Inside a water station, a socket under the jug's deck must wait in its place until the housing comes down and screws draw it up. This part holds it, and a switch that senses the jug. Datum: socket axis, z = 0 at the socket's top face, y rearwards; sizes in mm.
- Socket: body 30 across down to z −11, then 26.4 across down to z −17.5; two ears 10 wide, undersides at z −11, reaching x ±25.5. Its pipe goes down at y 8, 8.2 across to z −19.7 and 6.5 below, into an elbow 15.5 across whose mouth is at z −23.7.
- Front support: a post 15 across ends at z −22.5, y −20. A housing boss comes down to z −20 above it, and a 3.5 screw passes up through the post into it.
- Rear support: two chassis bosses face forward at y 86, x ±13, z −30.7, for 2.9 screws.
- Switch: 20 × 12 × 3, lies flat at y 50.5 with its underside at z −3.2.
- The socket must not turn while its screws are driven.
- Dry, room temperature; 60,000 a year.

The load is only the socket, its pipe and the push of a screwdriver, so ABS is enough. It is injection-moulded with a plain up-and-down pull.

- A plate 42 mm wide and 2.5 mm thick fills the gap between post and housing boss, so one screw clamps all three. A collar under the plate finds the post's tip.
- Two edge ribs 8 mm deep stiffen the span to the chassis.
- The rear flange has screw slots open at the bottom. They are formed along the pull and need no side core.
- A split sleeve, 30.6 mm inside, holds the socket's body. Its 10.3 mm notches take the ears and stop them turning, yet leave the socket free to rise when it is drawn up.
- A 12 mm hole passes the pipe.
- A hollow stand lifts the switch close under the deck without a thick lump of plastic.

The part in FreeCAD (millimetres):

```python
"""Dock bracket. The dock is the brief's socket; the brief's datum lies here at x 63, y 32, z 193.7, with the axes the same way."""

from math import radians, tan
import FreeCAD as App
import Part
from FreeCAD import Vector

HALF = 112
DRAFT = 0.5  # the upright walls lean so far
WALL, THIN, PLAY = 2.8, 2.5, 0.3
PEDESTAL_Z = 183
SPLIT_X = 14
JUG_X = (SPLIT_X + HALF) / 2
SWITCH = (20, 12, 3)
SENSOR_GAP = 0.2
POST_D = 15
CASE_BOSS = 20
CASE_POST = (JUG_X, 12, PEDESTAL_Z - THIN)  # carries the bracket's front end
RIB_T = 2
JUG_Y = 57.5
SKIRT, PLINTH = 14.5, 13.5
MAGNET_XY = (0, 25)
DOCK_EAR_W = 10
DOCK_EAR_Z = 8.5
DOCK_PORT = 8
DOCK_R = 15
DOCK_Z = PLINTH - WALL - SKIRT
JUG_VALVE = (JUG_X, 32)
BRACKET_W, BRACKET_RIB, BRACKET_SCREW_X, BRACKET_SCREW_Z = 42, 8, 13, 163
FITTING_D = 15.5
CHASSIS_Y = 126
STAND = 8
SMALL = (2.9, 9.5, 5.5, 2.4, 2.3, 6.2)
LARGE = (3.5, 13, 6.6, 2.9, 2.8, 7.4)


def upright(shape):
    return [e for e in shape.Edges if e.BoundBox.ZLength > 1]


def lean(height, draft=DRAFT):
    return abs(height) * tan(radians(draft))


def rectangle(w, l, x, y, z):
    corners = [(-1, -1), (1, -1), (1, 1), (-1, 1), (-1, -1)]
    return Part.makePolygon([Vector(x + i * w / 2, y + j * l / 2, z) for i, j in corners])


def pad(w, l, x, y, z0, z1, draft=DRAFT):
    """Feature: a rectangle centred on (x, y), extruded from z0 to z1, narrowing by the draft."""
    far = 2 * lean(z1 - z0, draft)
    return Part.makeLoft(
        [rectangle(w, l, x, y, z0), rectangle(w - far, l - far, x, y, z1)], True, True
    )


def turned(profile, x, y):
    """Feature: a profile (r, z) revolved about the upright axis through (x, y)."""
    points = [Vector(x, y + r, z) for r, z in profile]
    face = Part.Face(Part.makePolygon(points + points[:1]))
    return face.revolve(Vector(x, y, 0), Vector(0, 0, 1), 360)


def pin(d, x, y, z0, z1):
    """Feature: a round pin or hole."""
    return Part.makeCylinder(d / 2, z1 - z0, Vector(x, y, z0))


def stand(x, y, z, size, floor):
    """Feature: a hollow stand behind a sensor, and its hollow."""
    w, l = size[0] + 2, size[1] + 2
    body = pad(w, l, x, y, z, floor - 1, -1)
    body = body.makeFillet(3, upright(body))
    hollow = pad(w - 2 * RIB_T, l - 2 * RIB_T, x, y, z - THIN, floor - 3, -1)
    hollow = hollow.makeFillet(3 - RIB_T, upright(hollow))
    return body, hollow


def cradle(x, y, z, floor):
    """Feature: a split sleeve, in whose notches a dock's ears lie while its screws are driven."""
    r, top = DOCK_R + PLAY, z - DOCK_EAR_Z
    far = lean(top - floor, 1)
    return (
        turned([(r, top), (r + 1.7, top), (r + 1.7 + far, floor), (r - far, floor)], x, y)
        .cut(pad(FITTING_D + 1.5, 2 * r + 6, x, y, floor, top, -DRAFT))
        .cut(pad(2 * r + 6, DOCK_EAR_W + PLAY, x, y, top - THIN, top, -5))
    )


post_x, post_y = CASE_POST[:2]
seat_z = CASE_POST[2] + PLINTH - WALL - CASE_BOSS - THIN
BRACKET_Z = seat_z + THIN
top = BRACKET_Z + THIN
front, rear = post_y - 10, CHASSIS_Y - STAND
middle = (front + rear) / 2

bracket = pad(BRACKET_W, rear - front, JUG_X, middle, BRACKET_Z, top)
bracket = bracket.makeFillet(1, [e for e in upright(bracket) if e.CenterOfMass.y > middle])
bracket = bracket.makeFillet(16, [e for e in upright(bracket) if e.CenterOfMass.y < middle])
for side in (-1, 1):
    x = JUG_X + side * (BRACKET_W - RIB_T) / 2
    bracket = bracket.fuse(
        pad(RIB_T, rear - front - 17, x, (front + rear + 15) / 2, BRACKET_Z, BRACKET_Z - BRACKET_RIB)
    )
bracket = bracket.fuse(
    pad(BRACKET_W - 2, THIN + 0.1, JUG_X, rear - (THIN + 0.1) / 2, BRACKET_Z, BRACKET_SCREW_Z - 5)
)
for x in (JUG_X - BRACKET_SCREW_X, JUG_X + BRACKET_SCREW_X):
    bracket = bracket.cut(
        pad(SMALL[0] + 0.4, 8, x, rear - THIN / 2, BRACKET_SCREW_Z - 7, BRACKET_SCREW_Z + 2)
    )

collar = [
    (POST_D / 2 + 0.2, BRACKET_Z),
    (POST_D / 2 + 2.2, BRACKET_Z),
    (POST_D / 2 + 2.1, seat_z - 1.5),
    (POST_D / 2 + 1, seat_z - 1.5),
]
bracket = bracket.fuse(turned(collar, post_x, post_y))
bracket = bracket.cut(pin(LARGE[0] + 0.4, post_x, post_y, BRACKET_Z, top))

bracket = bracket.fuse(cradle(*JUG_VALVE, PEDESTAL_Z + SKIRT + DOCK_Z, top))
bracket = bracket.cut(pin(12, JUG_X, JUG_VALVE[1] + DOCK_PORT, BRACKET_Z, top))

switch_z = PEDESTAL_Z + PLINTH - WALL - SENSOR_GAP - SWITCH[2]
body, hollow = stand(JUG_X + MAGNET_XY[0], JUG_Y + MAGNET_XY[1], switch_z, SWITCH, top)
bracket = bracket.fuse(body).cut(hollow)

result = bracket.removeSplitter()
Part.show(result)
```
